- Closes a 4U rack disk shelf from above and keeps three upright drive dividers from tilting.
- Datum: centre line, front edge of the shelf's floor, underside of the shelf. Upper face at 177 mm.
- Side walls: outer faces 444 mm apart, set in to 441.6 mm from 163 mm up to 174.5 mm.
- Dividers at 0 and ±109.5 mm: steel lugs 3 x 0.8 mm come up at 7.5 and 33 mm from the front. Their upper edges touch the top, except for a relief 0.3 mm deep from 56 to 80 mm.
- Drive carriers run 1.3 mm below the sheet.
- Rear partitions take 2.2 mm countersunk screws at ±110.3 mm, 462 and 565 mm back.
- Centre units, 215 mm wide, end 502 mm back. Hands must reach their levers.
- Ear mouldings fasten at ±230.4 mm, 168.5 mm up, to a face 4.3 mm back.
- A 36 x 12 mm label sits at a rear corner.
- The shop's dies strike forms up to 200 mm long.
- 20,000 a year; 576 mm deep.

The top is a shallow lid in 1.2 mm galvanised steel, pierced, formed and blanked in a die and then bent. Its side flanges, 13 mm high, lap the set-in part of the walls, so the sides stay flush. Fourteen 3.3 mm rivet holes a side fix them.

At the front, each flange turns outward into the head of the rack flange, with a hole for the ear's threaded post. The six lug holes are 3.2 mm, countersunk to 4.8 mm outside, so the lugs can be staked flush. At the rear a notch 208 mm wide and 70 mm deep opens the space behind the centre units for the hand.

Four beads, 98 x 9 mm, stiffen the front between the dividers. They are 0.6 mm deep, which leaves 0.7 mm over the carriers. The long form behind them is 0.3 mm deep, to suit the dividers' relief, and comes in two halves of 198 mm because of the die. The label's seat is sunk 0.25 mm.

The part in FreeCAD (millimetres):

```python
"""Top."""

import math

import FreeCAD as App
import Part
from FreeCAD import Vector

SIDES = (1, -1)  # right, left
HEIGHT, DEPTH, T = 177, 576, 1.2  # EIA-310: 4 x 44.45 less 0.8
WALL = 222  # outside of each wall; all behind the flanges passes posts 450 apart
INNER = WALL - T
EDGE = 241.3  # EIA-310: 482.6 over the flanges
RACK_Y = 4.3
LAP_Z = 164
NOTCH_X = 104
NOTCH_Y = 506
RIVET_HOLE = 3.3
CLINCH_HOLE = 4.2
TOP_RIVETS = [(y, 169.5) for y in (16, *range(60, 445, 48), 462, 487, 526, 556)]
COLUMN = 109.5
BAYS_X = [(k - 1.5) * COLUMN for k in range(4)]
DIVIDERS_X = (-COLUMN, 0, COLUMN)
LATCH_Y = 7.5
STRIPE = (28, 38)
STRIPE_Y = sum(STRIPE) / 2
LUGS_Y = (LATCH_Y, STRIPE_Y)
LUG_HOLE = 3.2
LUG_SEAT = 4.8
BEADS, BEAD_L, BEAD_H = ((34.5, 9), (68, 21)), 98, 0.6
LONG_BEAD, LONG_BEAD_H, LONG_BEAD_X = (198, BEADS[1][1]), 0.3, 100.5  # the top's long shallow form, struck in two halves
LABEL_SEAT, LABEL_SIZE, LABEL_H = (-191, 544), (36, 12), 0.25
PART_X = 108
PART_SCREW_X, TOP_SCREWS_Y = PART_X + 2.3, (462, 565)
EAR_W = 10.9
EAR_X = EDGE - EAR_W
EAR_SCREWS_Z = (82, 168.5)

X, Y, Z = Vector(1, 0, 0), Vector(0, 1, 0), Vector(0, 0, 1)


def edges_along(shape, axis):
    """Straight edges of a block that run along the axis."""
    return [e for e in shape.Edges if abs(e.tangentAt(e.FirstParameter).dot(axis)) > 0.99]


def channel(half, height, r):
    """Block from the lap up, with its two long upper edges rounded."""
    block = Part.makeBox(2 * half, DEPTH, height, Vector(-half, 0, LAP_Z))
    upper = [e for e in edges_along(block, Y) if e.CenterOfMass.z > LAP_Z + height / 2]
    return block.makeFillet(r, upper)


def emboss(body, points, size, h, r=2):
    """Flat-topped forms with walls at 45 degrees, pressed down into the deck."""
    length, width = size[0] + 2 * h, size[1] + 2 * h
    forms = []
    for x, y in points:
        # the upper half of the block stands clear of the deck
        form = Part.makeBox(length, width, 2 * h, Vector(x - length / 2, y - width / 2, HEIGHT - h))
        form = form.makeFillet(r + h, edges_along(form, Z))
        bottom = min(form.Faces, key=lambda f: f.CenterOfMass.z)
        forms.append(form.makeChamfer(h, bottom.Edges))
    return body.fuse([f.translated(Vector(0, 0, -T)) for f in forms]).cut(forms)


def countersink(x, y, hole, seat):
    """Drill and 90 degree countersink, down from the top of the deck."""
    start = Vector(x, y, HEIGHT)
    drill = Part.makeCylinder(hole / 2, 2 * T, start, -Z)
    return drill.fuse(Part.makeCone(seat / 2, hole / 2, (seat - hole) / 2, start, -Z))


# bent sheet; the inside radius is one thickness
top = channel(WALL, HEIGHT - LAP_Z, 2 * T).cut(channel(INNER, HEIGHT - T - LAP_Z, T))

notch = Part.makeBox(
    2 * NOTCH_X, 2 * (DEPTH - NOTCH_Y), 2 * T, Vector(-NOTCH_X, NOTCH_Y, HEIGHT - 1.5 * T)
)
notch = notch.makeFillet(3, edges_along(notch, Z))
corners = [
    Part.makeBox(6, RACK_Y + 4, HEIGHT, Vector(s * (WALL - 3) - 3, 0, 0)) for s in SIDES
]
top = top.cut([notch] + corners)

# head of the rack flange
bend = Vector(WALL + T, RACK_Y + 2 * T, LAP_Z)
diagonal = Vector(-math.sqrt(0.5), -math.sqrt(0.5), 0)
outer_start, outer_end = bend - X * (2 * T), bend - Y * (2 * T)
inner_start, inner_end = bend - Y * T, bend - X * T
outline = [Part.Arc(outer_start, bend + diagonal * (2 * T), outer_end).toShape()]
outline += Part.makePolygon([
    outer_end,
    Vector(EDGE - 4, RACK_Y, LAP_Z),
    Vector(EDGE - 4, RACK_Y + T, LAP_Z),
    inner_start,
]).Edges
outline.append(Part.Arc(inner_start, bend + diagonal * T, inner_end).toShape())
outline += Part.makePolygon([
    inner_end,
    Vector(WALL, RACK_Y + 4, LAP_Z),
    Vector(INNER, RACK_Y + 4, LAP_Z),
    outer_start,
]).Edges
flange = Part.Face(Part.Wire(outline)).extrude(Vector(0, 0, 9))
top = top.fuse([flange, flange.mirror(Vector(0, 0, 0), X)]).removeSplitter()

ear_holes = [
    Part.makeCylinder(CLINCH_HOLE / 2, T, Vector(s * EAR_X, RACK_Y, EAR_SCREWS_Z[1]), Y)
    for s in SIDES
]
rivet_holes = [
    Part.makeCylinder(RIVET_HOLE / 2, 2 * WALL, Vector(-WALL, y, z), X) for y, z in TOP_RIVETS
]
jig_holes = [
    Part.makeCylinder(3 / 2, 2 * WALL, Vector(-WALL, y, 169), X) for y in (43, 273, 542)
]
top = top.cut(ear_holes + rivet_holes + jig_holes)

top = emboss(top, [(x, BEADS[0][0]) for x in BAYS_X], (BEAD_L, BEADS[0][1]), BEAD_H)
top = emboss(top, [(s * LONG_BEAD_X, BEADS[1][0]) for s in SIDES], LONG_BEAD, LONG_BEAD_H)
top = emboss(top, [LABEL_SEAT], LABEL_SIZE, LABEL_H, 1)

# seats for the dividers' lugs and for the partitions' screws
lug_seats = [countersink(x, y, LUG_HOLE, LUG_SEAT) for x in DIVIDERS_X for y in LUGS_Y]
screw_seats = [countersink(s * PART_SCREW_X, y, 2.8, 3.8) for s in SIDES for y in TOP_SCREWS_Y]
top = top.cut(lug_seats + screw_seats)
top = top.cut(Part.makeCylinder(3 / 2, 2 * T, Vector(0, 172, HEIGHT), -Z))

result = top.removeSplitter()
Part.show(result)
```
